The pointer arbor of a rubber hardness gauge passes up through the movement plate and needs a bearing there that lets the dial read within 1 point, at 100 points a turn; side loads stay below 0.1 N, and a trace of watch oil is allowed. The plate is 1.5 mm thick with a 4 mm hole; the hardened steel arbor has a 2.47 mm journal, a 3 mm shoulder that runs 0.1 mm below the plate's underside, and a pinion of 3.9 mm pitch diameter. On top of the plate lies a 0.3 mm thick dial spring with a 5.2 mm hole, which has to be kept central, and the pointer's hub turns 1.2 mm above the plate; the gauge sells 3,000 a year.

Sideways play at this bearing shows on the dial. One point is π x 3.9 / 100 = 0.12 mm at the pinion's pitch circle, so 0.03 mm of play can cost at most a quarter of a point.

The bush is turned from phosphor bronze, which runs well against hardened steel with little oil. It is 4.03 mm outside, a 0.03 mm press in the plate. Pressing closes the bore, so it is reamed to 2.53 mm and ends near 2.5 mm, which leaves about 0.03 mm round the journal.

Its lower end finishes flush with the plate's underside and serves as the thrust face for the arbor's 3 mm shoulder. Standing proud by 0.1 mm, it would take up all the end play.

A flange above, 5 mm in diameter and 0.5 mm thick, sets the depth of the press. It also centres the dial spring, with 0.1 mm a side, and stands 0.2 mm above it. The pointer's hub still clears it by 0.7 mm.

CAD program (build123d, mm):

```python
"""Pivot bush."""

from build123d import *

PRESS = 0.03
CLOSE_IN = 0.03  # a bush is reamed over size, since its bore closes when it is pressed in
EDGE = 0.2
PLATE_T = 1.5
JOURNAL_D = 2.5
BEARING_D = 4
FLANGE_D = 5
FLANGE_T = 0.5


def turned(*corners):
    """A body of revolution about z, from the (diameter, z) corners of its section."""
    with BuildPart() as body:
        with BuildSketch(Plane.XZ):
            Polygon(*[(d / 2, z) for d, z in corners], align=None)
        revolve(axis=Axis.Z)
    return body.part


with BuildPart() as bush:
    add(turned((0, -PLATE_T), (BEARING_D + PRESS - EDGE, -PLATE_T), (BEARING_D + PRESS, EDGE - PLATE_T), (BEARING_D + PRESS, 0), (FLANGE_D, 0), (FLANGE_D, FLANGE_T), (0, FLANGE_T)))
    Hole((JOURNAL_D + CLOSE_IN) / 2)

result = bush.part
```
